Three small blades swing freely under the rim of a mower's disc and cut grass by their speed.
- The disc turns at 2,500 rpm, and changes direction from time to time to spread the wear.
- Each blade hangs on a sleeve 6 mm across and 1.3 mm long, 63 mm from the disc's axis, between the disc and a screw head 8 mm across. It must turn freely on it.
- The tips must sweep a circle of at least 160 mm.
- Around each sleeve the disc leaves a clear pocket of 30 mm radius, so that the blade can fold back from a stone.
- It works in wet grass and sap, with some sand, and lies outdoors all season.
- The owner replaces it as a wearing part.
- The mowers need 300,000 a year, without spares.

Because the disc runs both ways, both long edges cut; each is ground to 20°. The blade is a plain strip, 35 × 18 × 1 mm, with its hole 8.5 mm from one end. Its tips sweep 180 mm, and its farthest corner is 28 mm from the pivot, so it folds within the 30 mm pocket.

Strength is no issue. The blade weighs about 4 g with its middle near 72 mm from the disc's axis, so it pulls with 0.0039 × 262² × 0.072 = 19 N, or 3 MPa on the sleeve. What counts is an edge that lasts and doesn't rust: 420 stainless steel can be hardened and ground.

At 300,000 a year a compound die pierces and blanks each blade in one stroke. A 6.2 mm hole leaves 0.2 mm on the sleeve, and the 1 mm strip leaves 0.3 mm of its length free.

The model, in OpenSCAD:

```openscad
// Blade. Both long edges cut, so that it works in either direction.

$fn = 96;

length = 35;
width = 18;
thick = 1;
pivot = 8.5;

BLADE_BEVEL = 20;
BLADE_HOLE = 6.2;

back = width / 2 - thick / tan(BLADE_BEVEL);
eps = 0.01;

// A section (y, z) drawn straight along x, from start to end.
module across(corners, start, end) {
    translate([start, 0, 0])
        rotate([90, 0, 90])
            linear_extrude(end - start)
                polygon(corners);
}

difference() {
    across([[-width / 2, 0], [width / 2, 0], [back, thick], [-back, thick]], -pivot, length - pivot);
    translate([0, 0, -eps])
        cylinder(d = BLADE_HOLE, h = thick + 2 * eps);
}
```
